Between the front and rear legs of a spray drone runs a brace that must come out whenever the spray tank is taken off. Datum: the middle of its length.

- At each end it lies in a fork 25.1 mm high that is open to one side. The forks' floors are 517.3 mm from the middle.
- One upright M5 bolt passes each fork, 495.3 mm from the middle
- The brace is lifted in beside the forks and pushed sideways into them
- A landing pushes or pulls along it with up to 1 kN
- Spray, mud and washing
- 120 a year, as light as the load allows

The forks ask for a 25 mm tube, and the brace carries load along its length only. I take 6061-T6 with a 1 mm wall, sawn to 1,034.5 mm so that it reaches both floors: 0.21 kg.

Buckling decides, not stress. Between the bolts, π² × 69,000 × 5,438 / 990.5² gives 3.8 kN, almost four times the load. The plain stress is 1,000 / 75 = 13 MPa. Each bolt bears on two walls with 1,000 / (2 × 5 × 1) = 100 MPa, which T6 takes.

After sawing come two 5.5 mm cross holes, 22 mm from the ends, drilled in one jig so that they are parallel, and then black anodising against spray and washing. The holes leave 0.5 mm of play on the bolts. The length leaves none between the floors, so the saw's tolerance lies on the short side, for the tube to go in and out by hand.

The part in build123d (millimetres):

```python
"""Long frame tube. It is bolted, and comes out to let the spray tank pass.
The origin is at one end, not at the middle of the length; z runs along the tube, and x is upright."""

import math
from build123d import *

ARM_ANGLES = (30, 90, 150, 210, 270, 330)
CLEAR = {3: 3.4, 4: 4.5, 5: 5.5, 6: 6.6}  # clearance holes
LEG_R = 625
BRACE_D, BRACE_WALL = 25, 1
BLOCK_FLOOR = 24
BLOCK_PIN = 46


def cos(degrees):
    return math.cos(math.radians(degrees))


def sin(degrees):
    return math.sin(math.radians(degrees))


def polar(r, degrees, z=0):
    return Vector(r * cos(degrees), r * sin(degrees), z)


LEG_AT = polar(LEG_R, ARM_ANGLES[0])
LONG_RAIL_L = 2 * (LEG_AT.X - BLOCK_FLOOR)
RAIL_PIN = BLOCK_PIN - BLOCK_FLOOR


def pinned_tube(d, wall, length, holes=()):
    """A tube along z, with cross holes along x: (distance, diameter)."""
    with BuildPart() as tube:
        with BuildSketch():
            Circle(d / 2)
            Circle(d / 2 - wall, mode=Mode.SUBTRACT)
        extrude(amount=length)
        for z, hole in holes:
            with Locations((0, 0, z)):
                Cylinder(hole / 2, 2 * d, rotation=(0, 90, 0), mode=Mode.SUBTRACT)
    return tube.part


length = LONG_RAIL_L
pin = RAIL_PIN
d = CLEAR[5]

result = pinned_tube(BRACE_D, BRACE_WALL, length, [(pin, d), (length - pin, d)])
```
